A welded bellows seals a moving shaft under a vacuum chamber. Design the ring that joins its fixed upper end to the chamber plate.

Take the seal face as zero, on the shaft's axis. The plate has a recess 58.5 mm across and 6.35 deep, with six M4 threads on a 49 mm circle and a 31 mm port. The seal is an O-ring of 34.59 x 2.62. The bellows is 15 mm inside and 27 outside, of 0.1 mm 316L, and its end diaphragm lies 9.15 mm below the seal face. It is welded at its outer edge.

The shaft is 12 mm, with a 14.6 mm shoulder that must pass through at assembly. Its head has four M3 holes, which must end up square to the chamber's bolts, though welding leaves the shaft at a random angle.

Expect 0.01 mbar, oxygen plasma and 100 °C. Yearly need: 200.

The ring is welded to 316L and sees plasma and vacuum, so it is 316L too, turned from bar, with the slots milled.

The disc is 58 x 6.35 mm, which brings it flush with the plate. Its groove is 2 mm deep and squeezes the O-ring by 0.62 / 2.62 = 24%. A 15 mm bore lets the 14.6 mm shoulder through.

Below the disc a 23 mm neck carries a lip, whose rim thins to 0.3 mm at 27 mm diameter. That is three plies of the bellows, so rim and diaphragm can melt together without burning the thin sheet.

The angle is set by turning the ring. Six threads repeat every 60° and the head's four holes every 90°, so together they line up every 30°. Six curved slots that allow ±15° therefore cover any angle the weld leaves. They are 4.5 mm wide and stay 1.5 mm clear of the seal groove.

The model, in FreeCAD:

```python
"""Bellows flange. z = 0 is the disc's underside; the seal face, the brief's zero, lies at z = FLANGE_T."""

import math

import FreeCAD as App
import Part
from FreeCAD import Vector

END_CHAMFER = 0.5
FLANGE_D, FLANGE_T, FLANGE_CIRCLE, FLANGE_SCREWS, FLANGE_FIRST = 58, 6.35, 49, 6, 30
FLANGE_SLOT = 30  # degrees; the flange turns in its slots until the head's threads stand square to the chamber bolts
FLANGE_GROOVE = (34.5, 41.5, 2)
BELLOWS_ID, BELLOWS_OD = 15, 27
LIP_T, LIP_NECK_D, LIP_H = 0.8, 23, 2.8
LIP_RIM_T, LIP_RIM_D = 0.3, 26  # three plies thick, the lip's rim melts together with the bellows' end diaphragm
CLEAR = {3: 3.4, 4: 4.5}


def groove(z, inside, outside, depth):
    base = Vector(0, 0, z - depth)
    return Part.makeCylinder(outside / 2, depth, base).cut(Part.makeCylinder(inside / 2, depth, base))


def polar(radius, degrees):
    angle = math.radians(degrees)
    return Vector(radius * math.cos(angle), radius * math.sin(angle), 0)


def slot_arc(radius, start, size, width):
    end, middle = start + size, start + size / 2
    inner, outer = radius - width / 2, radius + width / 2
    wire = Part.Wire([
        Part.Arc(polar(outer, start), polar(outer, middle), polar(outer, end)).toShape(),
        Part.Arc(polar(outer, end), polar(radius, end) + polar(width / 2, end + 90), polar(inner, end)).toShape(),
        Part.Arc(polar(inner, end), polar(inner, middle), polar(inner, start)).toShape(),
        Part.Arc(polar(inner, start), polar(radius, start) + polar(width / 2, start - 90), polar(outer, start)).toShape(),
    ])
    return Part.Face(wire)


flange = Part.makeCylinder(FLANGE_D / 2, FLANGE_T)
flange = flange.makeChamfer(END_CHAMFER, [e for e in flange.Edges if isinstance(e.Curve, Part.Circle)])
lip = Vector(0, 0, -LIP_H)
flange = flange.multiFuse([
    Part.makeCylinder(LIP_NECK_D / 2, LIP_H, lip),
    Part.makeCylinder(LIP_RIM_D / 2, LIP_T, lip),
    Part.makeCylinder(BELLOWS_OD / 2, LIP_RIM_T, lip),
]).removeSplitter()
flange = flange.cut(groove(FLANGE_T, *FLANGE_GROOVE))
flange = flange.cut(Part.makeCylinder(BELLOWS_ID / 2, LIP_H + FLANGE_T, lip))
slot = slot_arc(FLANGE_CIRCLE / 2, FLANGE_FIRST - FLANGE_SLOT / 2, FLANGE_SLOT, CLEAR[4])
slot = slot.extrude(Vector(0, 0, FLANGE_T))
for i in range(FLANGE_SCREWS):
    flange = flange.cut(slot.rotated(Vector(0, 0, 0), Vector(0, 0, 1), i * 360 / FLANGE_SCREWS))

result = flange.removeSplitter()
Part.show(result)
```
